We need 1,500 caps a year to close the rear of a 71 mm robot joint, indoors at up to 50 °C, and to draw heat from its drive board. All depths run rearward from the carrier's rear face: the carrier has a 67.94 mm rim standing 3.7 mm out of the shell and M2.5 threads at radius 31.75 mm, at 0, 90, 180 and 280°; the 67 mm board's underside is at 6.8 mm, its four screw heads (4.7 mm across, radius 30.5 mm, at 17, 73, 197 and 253°) reach 8.2 mm, six transistors (24.3 mm across, radius 14.2 mm, at 45°) reach 7.7 mm and need a 2 mm soft pad squeezed by a fifth, and a central lead holder reaches 9.7 mm at 21.2 mm across and 10.6 mm at 12.2 mm. Power plugs enter from outside at 135° over 28 mm and bus plugs at 322.5° over 20 mm, motor and signal leads come round the board's rim at 45° and 225°, the latter to plugs that lie 17.8 to 25.2 mm out over 18.4 mm, and the cap may reach 12 mm.

The cap must conduct heat as well as cover, so it is aluminium, turned from bar and then milled. Its floor is 1.5 mm thick and leaves 1.6 mm over the transistors, which squeezes the 2 mm pad by a fifth. The lead holder gets a recess 22.4 mm across and 0.7 mm deep, and a 12.6 mm hole for its nose.

The 1.5 mm wall slips over the carrier's rim with 0.08 mm of play. Four bosses bear on the carrier, while the wall stops 0.1 mm short of the shell, so the screws clamp on one face only. The boss at 280° makes the cap fit one way. The heads are sunk in 2.6 mm counterbores.

Cut-outs 29.5 and 22 mm wide run through floor and wall up to the board's level, so plugs can be fitted with the cap on. At 45° and 225°, between the bosses, the room is milled down to the floor, where the leads turn inward and the board's screw heads clear the floor by 1.1 mm. An 8 by 20 mm window through the floor leaves the signal plugs in view.

CAD program (CadQuery, mm):

```python
"""Rear cap. It stands on its outer face at z = 0, and z runs forward into the joint: the carrier's rear face is at z = 10.8.
Angles run anticlockwise from +x, seen from the joint."""

from math import cos, radians, sin
import cadquery as cq

EDGE, LEAD_IN, SEAM = 0.2, 0.3, 0.1  # broken edge, lead-in chamfer, gap at a face that must not bear
SLIP = 0.02
CLEAR = {1.6: 1.8, 2: 2.4, 2.5: 2.9, 3: 3.4}
BODY_D = 71
CAP_H = 14.4
Z_SHELL = CAP_H + SEAM
TIE_R = 31.75
BUS_ANGLE = 322.5
POWER_ANGLE = 135
SIGNAL_ANGLE = 225
CUTOUT_H, CUTOUT_CORNER = 4, 2.5
CUTOUTS = [(BUS_ANGLE, 22, 23.5), (POWER_ANGLE, 29.5, 19)]  # angle, width, inner edge
WINDOW_R, WINDOW_SIZE = 21.5, (8, 20)  # under the signal plugs
REAR_BORE = 68
REAR_BORE_DEPTH = 17.5
REAR_H = 21.2
BOSS_BLEND = 3.2
Z_REAR = Z_SHELL + REAR_BORE_DEPTH - REAR_H
CAP_SCREWS = (0, 90, 180, 280)  # one boss is out of step, so the cap goes on one way only
CAP_FLOOR, CAP_ROOM_D, CAP_BOSS_R, CAP_SILL, CAP_BORE, CAP_COUNTERBORE, CAP_RECESS = 1.5, 57, 3.25, 3.5, 12.6, (5, 2.6), (22.4, 0.7)
CAP_PILOT_D, CAP_BAYS = REAR_BORE + SLIP, (CAP_SCREWS[:2], CAP_SCREWS[2:])
CAP_OUT = [(BODY_D, 0, 0.5), (BODY_D, CAP_H, EDGE)]
CAP_IN = [(CAP_BORE, 0, EDGE), (CAP_BORE, CAP_FLOOR - CAP_RECESS[1], LEAD_IN), (CAP_RECESS[0], CAP_FLOOR - CAP_RECESS[1]), (CAP_RECESS[0], CAP_FLOOR),
          (CAP_ROOM_D, CAP_FLOOR), (CAP_ROOM_D, Z_REAR), (CAP_PILOT_D, Z_REAR), (CAP_PILOT_D, CAP_H, LEAD_IN)]


def polar(radius, angle, side=0):
    """The point so far out at that angle, and so far to its left."""
    a = radians(angle)
    return radius * cos(a) - side * sin(a), radius * sin(a) + side * cos(a)


def circle_of(radius, angles):
    return [cq.Location((*polar(radius, a), 0), (0, 0, 1), a) for a in angles]


def half_section(outside, inside):
    """The face that a turned piece is revolved from."""
    corners = [*outside, *reversed(inside)]
    points = []
    for i, (d, z, *edge) in enumerate(corners):
        corner = cq.Vector(d / 2, z)
        if edge:
            for other in (corners[i - 1], corners[(i + 1) % len(corners)]):
                along = (cq.Vector(other[0] / 2, other[1]) - corner).normalized()
                points.append(corner + along * edge[0])
        else:
            points.append(corner)
    return cq.Workplane("XZ").polyline(points).close()


def bossed_room(d, boss_r, height, angles=CAP_SCREWS, z=0):
    """A round room with blended screw bosses in its wall."""
    room = (
        cq.Sketch()
        .circle(d / 2)
        .push(circle_of(TIE_R, angles))
        .circle(boss_r, mode="s")
        .reset()
        .vertices()
        .fillet(BOSS_BLEND)
        .reset()
    )
    return cq.Workplane("XY", origin=(0, 0, z)).placeSketch(room).extrude(height)


def rounded_cutout(radius, angle, length, width, height):
    return (
        cq.Workplane("XY")
        .box(length, width, height, centered=(True, True, False))
        .edges("|Z")
        .fillet(CUTOUT_CORNER)
        .translate((radius, 0, 0))
        .rotate((0, 0, 0), (0, 0, 1), angle)
    )


def cap_bay(first, last, height, z=0):
    """The part of the cap's room between two of its bosses."""
    wedge = (
        cq.Workplane("XY", origin=(0, 0, z))
        .polyline([(0, 0), polar(BODY_D, first), polar(BODY_D, last)])
        .close()
        .extrude(height)
    )
    return bossed_room(CAP_PILOT_D, CAP_BOSS_R, height, z=z).intersect(wedge)


cap = half_section(CAP_OUT, CAP_IN).revolve(360, (0, 0, 0), (0, 1, 0))
cap = cap.cut(bossed_room(CAP_PILOT_D, CAP_BOSS_R, CAP_H, z=CAP_SILL))
for bosses in CAP_BAYS:
    cap = cap.cut(cap_bay(*bosses, CAP_SILL, z=CAP_FLOOR))
for angle, width, inner in CUTOUTS:
    cap = cap.cut(rounded_cutout(inner + BODY_D / 6, angle, BODY_D / 3, width, CUTOUT_H))
cap = cap.cut(rounded_cutout(WINDOW_R, SIGNAL_ANGLE, *WINDOW_SIZE, CAP_FLOOR))

screws = cq.Workplane("XY").pushPoints([polar(TIE_R, a) for a in CAP_SCREWS])
cap = cap.cut(screws.circle(CLEAR[2.5] / 2).extrude(CAP_H))
cap = cap.cut(screws.circle(CAP_COUNTERBORE[0] / 2).extrude(CAP_COUNTERBORE[1], combine=False))

result = cap
```
